A laboratory instrument has a carriage that runs towards an opening in its rear cover. This part closes the opening against fingers from outside, yet must give way if a finger is pushed out from inside.

Datum: the cover's bottom edge and its vertical centreline; x to the right as seen from the instrument's front.
- Cover: flat, 70 mm wide, 122 high.
- Opening: from x = -24 to the edge at x = 35, and from 17 to 72 mm up.
- M3 threads lie behind the cover at x = -31 and x = 25, both 84 mm up; screw heads are 5.7 mm across.
- Other screw heads reach 6 mm up from the bottom edge; stay clear of them.
- The carriage stops 8 mm inside the cover's outer face. A finger pushing out with 5 N, 41 mm up, must find 25 mm in all.
- It must close again by itself.
- Indoors, 10 to 40 °C.
- 400 a year.

The part has to be a door and its own hinge, so I use a flat spring: polycarbonate film, die-cut, with no pivot to assemble. It needs to open 25 - 8 = 17 mm under 5 N.

It bends from the lower edge of the screw heads, 81 mm up, so the free length to the finger is 40 mm. At 70 mm width and 0.75 mm thickness, 5 x 40³ / (3 x 2300 x 2.46) gives about 19 mm. Film of 1 mm would open only 8 mm. The bending stress is about 30 MPa, roughly half of what polycarbonate stands, so it should return flat. The bend is large for this formula, and I'd test it.

The outline is 70 x 83 mm, from 9 to 92 mm up. That laps the opening by 8 mm below and 11 mm at the closed side, and clears the lower screw heads. Corners are rounded to 3 mm; the two holes are 3.4 mm.

CAD program (FreeCAD, mm):

```python
"""Rear flap."""

import FreeCAD as App
import Part
from FreeCAD import Vector

CLEAR = {2.5: 2.9, 3: 3.4, 4: 4.5, 5: 5.5}
UP = Vector(0, 0, 1)


def pair(middle, span):
    return middle - span / 2, middle + span / 2


BEAM_Z = 232
BEAM_W = 70
BEAM_END = 322.5
BEAM_FLOOR = 6
BEAM_WALL = 5
BEAM_CORNER = 3
WALL_X = BEAM_WALL - BEAM_W / 2
Y_SEAT_X = WALL_X + 3
ARM_Z = 247
ARM_H = 35
GUIDE_DROP = 45
Y_RAIL_Z = ARM_Z + ARM_H / 2 + GUIDE_DROP - BEAM_Z
END_SPOTS = [(-22, BEAM_END, BEAM_FLOOR / 2), (24, BEAM_END, BEAM_FLOOR / 2), ((Y_SEAT_X - BEAM_W / 2) / 2, BEAM_END, Y_RAIL_Z + 6.5)]
HOOD_TAB_AT = (25, BEAM_END, END_SPOTS[2][2])
ESCAPE_Z = (17, 72)
FLAP_T = 0.75
FLAP_LAP = 8
FLAP_SPOTS = [END_SPOTS[2], HOOD_TAB_AT]


def prism(xs, ys, radius, amount):
    """A plate with its upright edges rounded."""
    plate = Part.makeBox(xs[1] - xs[0], ys[1] - ys[0], amount, Vector(xs[0], ys[0], 0))
    upright = [e for e in plate.Edges if e.BoundBox.XLength < 0.01 and e.BoundBox.YLength < 0.01]
    return plate.makeFillet(radius, upright)


def holes(shape, points, way, d, depth):
    return shape.cut([Part.makeCylinder(d / 2, depth, p, way) for p in points])


FLAP_Z = (ESCAPE_Z[0] - FLAP_LAP, HOOD_TAB_AT[2] + FLAP_LAP)
FLAP_HOLES = [Vector(x, z, 0) for x, _, z in FLAP_SPOTS]

part = prism(pair(0, BEAM_W), FLAP_Z, BEAM_CORNER, FLAP_T)
part = holes(part, FLAP_HOLES, UP, CLEAR[3], FLAP_T)

result = part
Part.show(result)
```
